This is the axle of a watch's balance. The whole assembly weighs about 0.4 g and swings up to 270 degrees each way, five swings a second, for years.

Distances are in mm from the dial-side end stone. The other end stone is at 7.85. Beside each, after a gap of 0.05, is a ruby 0.4 thick with a 0.14 hole. Leave 0.02 of end play at each stone.

Three pieces are driven on and must run true:
- the roller, bore 0.6, from 1.40 to 3.15;
- the balance, bore 1.2, its arm from 5.40 to 5.70;
- the hairspring's slit collet, bore 0.8, from 5.90 to 6.60, which is turned on the staff to adjust the beat.

The roller comes on from the dial side, the others from the back. Our grinder takes nothing under 0.6 in diameter. Allow for 300 a year.

Friction at the pivots decides how far the balance swings, so they are as thin as the jewels allow: 0.12 mm, with 0.02 mm of play. Each is parallel for 0.5 mm, enough to pass its jewel, then widens in a cone to 0.56 mm, so that the thin part is short. Even so, a side knock of 1 N makes about 1,800 MPa at its root, so I use tool steel, hardened and tempered.

The staff is 7.81 mm long and steps up from both ends, so each piece slides on from its own side to a shoulder. The seats are 0.61, 1.21 and 0.81 mm, a 0.01 mm press for roller, balance and collet. A 2 mm flange backs the balance, and a short taper leads onto its seat.

It is turned soft, then hardened. All three seats are above 0.6 mm and can be ground true to each other. The pivots are too thin for that and are burnished.

CAD program (CadQuery, mm):

```python
"""Balance staff, along z with the dial toward +z.

The dial-side end stone is at z = 3.25, so a distance from it in the brief is 3.25 - z here.
"""

import cadquery as cq


def stepped(z, *steps):
    """A turned outline as (r, z), from steps of (diameter, z where it ends)."""
    starts = [z, *(end for _, end in steps)]
    return [(d / 2, at) for (d, end), start in zip(steps, starts) for at in (start, end)]


SNUG = 0.01
PALLET_SEAT = 0.7
BALANCE_PIVOT = 0.12
ROLLER_BORE = 0.6
IMPULSE_Z = (0.1, 1.25)
COCK_SINK = -4.6
END_PLATE_Z = (3.25, 3.85)
BALANCE_Z = (-2.9, -2.15)
BALANCE_BORE = 1.2
COLLET = (0.8, 2)
STAFF_ENDS = COCK_SINK + 0.02, END_PLATE_Z[0] - 0.02
UPPER_PIVOT, LOWER_PIVOT = [
    [(r, end + way * z) for r, z in ((0.03, 0), (BALANCE_PIVOT / 2, 0.03), (BALANCE_PIVOT / 2, 0.53), (0.28, 1))]
    for end, way in zip(STAFF_ENDS, (1, -1))
]
STAFF = [
    *UPPER_PIVOT,
    *stepped(-3.25, (COLLET[0] + SNUG, -2.65)),
    (BALANCE_BORE / 2 - 0.03, -2.65),
    *stepped(-2.5, (BALANCE_BORE + SNUG, BALANCE_Z[1]), (2, -1.7), (1, IMPULSE_Z[0]), (ROLLER_BORE + SNUG, PALLET_SEAT)),
    (0.28, 1),
    *LOWER_PIVOT[::-1],
]

result = (
    cq.Workplane("XZ")
    .polyline([(0, STAFF_ENDS[0]), *STAFF, (0, STAFF_ENDS[1])])
    .close()
    .revolve(360, (0, 0, 0), (0, 1, 0))
)
```
